This piece carries the idler wheel of a toothed belt and lets a spring tension it before it is locked. All positions are from the idler's nominal axis, x pointing away from the motor, on the top face of an aluminium beam.

- The beam has a groove along the belt, 5.6 mm wide and 5.4 deep, from x = -50 to 5.5.
- The spring lies in the groove against its end at x = -50. It is 5 across, 38 long when free, and gives 2.6 N/mm. It must push with about 26 N and must not jump out.
- M3 threads in the beam at (-28, 12) and (-6, 12).
- The idler turns on an M3 screw that stands upright at the axis; belt pull acts 12.5 above the beam.
- Travel: 2 outward for tension, 5 inward to fit the belt.
- A clamp on the belt passes 4 above the beam; its screw heads come as near as 1.75 in front of the belt's middle.
- Make 300 a year, for a dry indoor housing.

The wheel must move straight and then stay put, so I make a flat plate with a key underneath, milled in one piece from 6061 and anodised.

The plate is 3 mm thick, which leaves 1 mm under the passing clamp. The key is 5.3 mm wide in the 5.6 mm groove and 5 mm high. It runs from x = -22 to 3.5: round at the idler, square where the spring presses. From the groove's end to that face is 28 mm, so the spring is 10 mm shorter than free and gives 26 N.

The plate runs back to x = -49 and roofs the spring, so it cannot jump out.

Two slots 3.4 mm wide, with 7 mm between their end centres, give the 2 mm outward and 5 mm inward. They are offset 1.5 mm from the threads for that reason. The idler's M3 thread goes through plate and key together, 8 mm, which gives the upright screw a long hold against the belt's pull.

CAD program (CadQuery, mm):

```python
"""Idler slide."""

import cadquery as cq

CLEAR = {2: 2.4, 3: 3.4, 4: 4.5}
SLIDE_XS, SLIDE_YS, SLIDE_T, SLIDE_CORNER = (-49, 7), (-5.5, 17.5), 3, 2  # from the idler's axis
KEY_XS, KEY_W, KEY_H = (-22, 3.5), 5.3, 5
TAKE_UP = 2
SLIDE_LOCKS = [(-28, 12), (-6, 12)]
SLACKEN = 5  # the slide goes in so far; the belt needs 4.1 to pass over the motor pulley's flange

slide = (
    cq.Workplane("XY")
    .center(sum(SLIDE_XS) / 2, sum(SLIDE_YS) / 2)
    .rect(SLIDE_XS[1] - SLIDE_XS[0], SLIDE_YS[1] - SLIDE_YS[0])
    .extrude(SLIDE_T)
    .edges("|Z")
    .fillet(SLIDE_CORNER)
    .faces(">Z")
    .workplane(origin=(0, 0, SLIDE_T))
    .pushPoints([(x + (SLACKEN - TAKE_UP) / 2, y) for x, y in SLIDE_LOCKS])
    .slot2D(SLACKEN + TAKE_UP + CLEAR[3], CLEAR[3])
    .cutThruAll()
)

# key: round at the idler, square where the spring presses
key = (
    cq.Workplane("XY")
    .moveTo(KEY_XS[0], -KEY_W / 2)
    .lineTo(KEY_XS[1] - KEY_W / 2, -KEY_W / 2)
    .threePointArc((KEY_XS[1], 0), (KEY_XS[1] - KEY_W / 2, KEY_W / 2))
    .lineTo(KEY_XS[0], KEY_W / 2)
    .close()
    .extrude(-KEY_H)
)

result = (
    slide.union(key)
    .faces(">Z")
    .workplane(origin=(0, 0, SLIDE_T))
    .hole(3, SLIDE_T + KEY_H)
)
```
